In a small air valve, a sliding spool must send supply air to port B at rest and to port A when shifted, and vent the other port. Positions run along the bore from the supply chamber. The bore is 12 mm and ends at +33 and -33 mm. Chambers 7 mm wide at the bore lie at +20 (exhaust), +10 (B), 0 (supply), -10 (A) and -20 (exhaust). A pilot piston with a central socket, 5.5 mm wide and 3.3 mm deep, pushes from the plus end; its face moves from +38 to +33. A spring of 10.5 mm outside diameter pushes back on the minus end, which should rest at -27. It gives only 9 N at rest, too little to overcome sticky seals alone. Air is 5 to 8 bar; 6,000 spools a year.

Six O-rings in three pairs do the switching. At rest they stand at +30, +15, +10, -5, -10 and -25 mm. The middle pair joins supply to B at rest and to A after 5 mm of travel; the outer pairs vent the other port.

Between the seals of each pair the spool is waisted to 7 mm, which leaves 75 mm² for air in the 12 mm bore. The grooves are 9.3 mm at the root and squeeze a 1.5 mm ring by only 0.15 mm, to keep friction low.

The spring needs help, so a 3 mm bore from the tail meets a 2 mm cross-hole in the supply waist. Supply air then pushes the tail home with 113 mm² × 0.5 = 57 N at 5 bar.

I turn it from 6061 bar on a centre. The 5 mm spigot on its nose, 3 mm long, drops into the piston's socket, and the shoulder takes the push.

CAD program (CadQuery, mm):

```python
"""Spool."""

from math import radians, tan
import cadquery as cq

TWIST_POINT = 118
BLOCK_END = 33
CHAMBER_PITCH = 10
SPOOL_STROKE = CHAMBER_PITCH / 2
SPOOL_R, SPOOL_TAIL, SPOOL_NOSE, SPIGOT_D, SPIGOT_L, CENTRE_HOLE = 5.9, -27, BLOCK_END + SPOOL_STROKE, 5, 3, 1.6
SPOOL = [(SPIGOT_D / 2 - 0.3, SPOOL_NOSE + SPIGOT_L), (SPIGOT_D / 2, SPOOL_NOSE + SPIGOT_L - 0.6), (SPIGOT_D / 2, SPOOL_NOSE),
         (SPOOL_R - 0.4, SPOOL_NOSE), (SPOOL_R, SPOOL_NOSE - 0.8), (SPOOL_R, SPOOL_TAIL)]
# grooves: root diameter, middle, width
SPOOL_SEALS = [(9.3, k * CHAMBER_PITCH, 1.8) for k in (3, 1.5, 1, -0.5, -1, -2.5)]
SPOOL_WAISTS = [(7, (a[1] + b[1]) / 2, a[1] - b[1] - 3.6) for a, b in zip(SPOOL_SEALS[::2], SPOOL_SEALS[1::2])]
RETURN_BORE_D, RETURN_CROSS_D = 3, 2  # supply air behind the spool returns it


def revolved(points):
    """Revolves a closed (radius, height) outline about the Z axis."""
    return cq.Workplane("XZ").polyline(points).close().revolve(360, (0, 0, 0), (0, 1, 0))


spool = revolved([(0, SPOOL[0][1]), *SPOOL, (0, SPOOL[-1][1])])

for d, z, width in SPOOL_SEALS + SPOOL_WAISTS:
    ring = cq.Workplane("XY", origin=(0, 0, z - width / 2)).circle(d).circle(d / 2).extrude(width)
    spool = spool.cut(ring)

bore_r, bore_end = RETURN_BORE_D / 2, SPOOL_WAISTS[1][1]
point = bore_r * tan(radians(90 - TWIST_POINT / 2))
return_bore = revolved([(0, SPOOL_TAIL), (bore_r, SPOOL_TAIL), (bore_r, bore_end), (0, bore_end + point)])
return_cross = (
    cq.Workplane("YZ", origin=(0, 0, bore_end - 2))
    .circle(RETURN_CROSS_D / 2)
    .extrude(SPOOL_R, both=True)
)

top = SPOOL[0][1]
centre = revolved([(0, top), (0, top - CENTRE_HOLE), (CENTRE_HOLE * tan(radians(30)), top)])

result = spool.cut(return_bore).cut(return_cross).cut(centre)
```
